- Keeps the live underside of a power board off the steel floor of its case.
- Datum (mm): x right from the case's middle, y back from its front.
- Board: x -22 to 200, y 160 to 458, underside 6.8 above the floor. Under it, screw heads at battery voltage, up to 57 A behind them, come within 2.0 of the floor.
- Nine standoffs, 4.2 across, rise from the floor at (-16, 166), (115, 166), (-16, 302), (115, 302), (-16, 425), (88, 425), (194, 441), (178, 185) and (178, 262).
- The rear panel's foot lies on the floor from y 446; a transformer's foot ends at y 152.
- Air round it up to 60 °C; must not feed a fire.
- Goes in before the board, and must stay put when the case stands on its side. 50,000 a year.

With 2 mm between live screw heads and steel, a loose strand or a bent floor could short the battery. A solid layer has to lie between them, and it must leave air under the heads.

I use 0.5 mm polycarbonate film, V0 grade, which leaves 1.5 mm. Its adhesive back holds it in any position and needs no fasteners. One stroke of a steel-rule die cuts it, which suits a flat part with round holes.

The sheet is 224 x 288 mm. It reaches 1 mm past the board at both sides and 3 mm past its front edge, and stops 1 mm short of the rear panel's foot, so that it lies flat. The last strip of the board, over that foot, is therefore not covered.

Nine 5 mm holes leave 0.4 mm round the standoffs, enough to drop the film over them by hand. The narrowest web, behind the hole at (194, 441), is 1.5 mm and needs care when the film is peeled.

The model, in FreeCAD:

```python
"""Insulator. Self-adhesive film between floor and main board."""

import FreeCAD as App
import Part
from FreeCAD import Vector

D = 460
LAP = 14  # flanges that are welded or screwed
BOARD_X = (-22, 200)
BOARD_Y = (160, D - 1.7)
STANDOFFS = [(x, y) for x in (-16, 115) for y in (166, 302)] + [(-16, 425), (88, 425), (194, 441), (178, 185), (178, 262)]

film = Part.makeBox(
    BOARD_X[1] - BOARD_X[0] + 2,
    D - LAP - BOARD_Y[0] + 2,
    0.5,
    Vector(BOARD_X[0] - 1, BOARD_Y[0] - 3, 0),
)
corners = [e for e in film.Edges if abs(e.tangentAt(e.FirstParameter).z) > 0.9]
film = film.makeFillet(3, corners)
holes = [
    Part.makeCylinder(2.5, 0.5, Vector(x, y, 0))
    for x, y in STANDOFFS
    if y < D - LAP
]

result = film.cut(holes)
Part.show(result)
```
